This cross-member takes the tops of both suspension springs in a small indoor robot and also carries its upper deck.

Origin: centre of the chassis frame's flat top, x across, z up. The frame is 192 mm wide, with M5 nuts at (±84, ±45). Two battery-connector nuts at (±25, 48) stand 1.5 mm proud of it. Spring seats press up at (±139, 0) with 68 N, or about 110 N at full travel; each is held by an M5 screw from below. Deck spacers stand at (±140, ±52), loaded with about 75 N each, also screwed from below with M5. Four M4 standoffs for a light cover go at (±110, ±45).

Stay below z = 17 and between y = -100 and 79, where instruments sit. Dry interior. One per robot, 200 a year.

The springs and deck both load the beam beyond the frame's edge, so stiffness there matters most. I bend a shallow channel from 3 mm S235 sheet, 316 mm long and 140 mm wide, with both edges turned up to 14.5 mm. The flanges make it about 13 times as stiff as the flat web and stay under the height limit.

With no help from the springs, two deck spacers at 75 N each, 44 mm outside the frame, give 6.6 N m. The section modulus is about 350 mm³, so the stress is only about 19 N/mm².

A 110 × 108 mm opening clears the proud connector nuts and lets the web lie flat on the frame. Pressed-in M5 nuts take the spring-seat screws. The M4 holes for the standoffs are tapped directly in the sheet, and the deck and frame screws have plain clearance holes. Powder coating protects the steel.

CAD program (build123d, mm):

```python
"""Spring beam."""

from build123d import *

HEAVY_SHEET = 3
ARM_X = 139
BEAM_X, BEAM_Y, BEAM_H = 158, 70, 14.5
CLEAR = {3: 3.4, 4: 4.5, 5: 5.5, 6: 6.6}  # ISO 273 medium
CLINCH_HOLE = {3: 4.2, 4: 5.4, 5: 6.4}  # self-clinching nuts
UP = (Align.CENTER, Align.CENTER, Align.MIN)
CUT = Mode.SUBTRACT


def four(x, y, at=(0, 0)):
    return [(at[0] + i * x, at[1] + j * y) for j in (-1, 1) for i in (1, -1)]


def pair(x, y):
    return [(x, y), (-x, y)]


def outline(corners, plane=Plane.XY):
    """A polygon of (u, v, corner radius)."""
    with BuildSketch() as sketch:
        with BuildLine():
            Polyline(*[c[:2] for c in corners], close=True)
        make_face()
        for u, v, r in corners:
            if r:
                fillet(sketch.vertices().sort_by_distance((u, v))[0], r)
    face = sketch.face()
    return plane * (face if face.normal_at().Z > 0 else -face)


def rod(d, z0, z1, points=((0, 0),), plane=Plane.XY, mode=Mode.ADD):
    """Round bosses from z0 to z1 over a plane, in the part that is being built."""
    with Locations(*[plane.location * Pos(u, v, z0) for u, v in points]):
        Cylinder(d / 2, z1 - z0, align=UP, mode=mode)


def holes(d, z0, z1, points=((0, 0),), plane=Plane.XY):
    rod(d, z0, z1, points, plane, CUT)


def block(w, l, z0, z1, points=((0, 0),), r=0, plane=Plane.XY, mode=Mode.ADD, taper=0):
    """Pads (or pockets) of w by l with corner radius r, in the part that is being built."""
    with BuildSketch(plane.offset(z0)) as sketch:
        with Locations(*points):
            RectangleRounded(w, l, r) if r else Rectangle(w, l)
    extrude(sketch.sketch, z1 - z0, dir=plane.z_dir, taper=taper, mode=mode)


def folded(path, t, plane):
    """The section of a sheet whose middle follows the path through square bends of inside radius t."""
    points = [Vector(p) for p in path]
    ways = [(b - a).normalized() for a, b in zip(points, points[1:])]
    sides = {1: [], -1: []}
    for p, a, b in zip(points, [ways[0], *ways], [*ways, ways[-1]]):
        turn = round(a.cross(b).Z)
        for side, corners in sides.items():
            q = p + Vector(0, 0, side * t / 2).cross(a + b if turn else a)
            corners.append((q.X, q.Y, turn and (t if turn == side else 2 * t)))
    return outline(sides[1] + sides[-1][::-1], plane)


BEAM_BOLTS = four(84, 45)
SPACERS = four(140, 52)
SHELF_BOLTS = four(110, 45)

y, z = BEAM_Y - HEAVY_SHEET / 2, HEAVY_SHEET / 2
with BuildPart() as part:
    extrude(folded([(-y, BEAM_H), (-y, z), (y, z), (y, BEAM_H)], HEAVY_SHEET, Plane.YZ), BEAM_X, both=True)
    holes(CLEAR[5], 0, HEAVY_SHEET, BEAM_BOLTS + SPACERS)
    holes(CLINCH_HOLE[5], 0, HEAVY_SHEET, pair(ARM_X, 0))
    holes(4, 0, HEAVY_SHEET, SHELF_BOLTS)
    block(110, 108, 0, HEAVY_SHEET, r=12, mode=CUT)

result = part.part
```
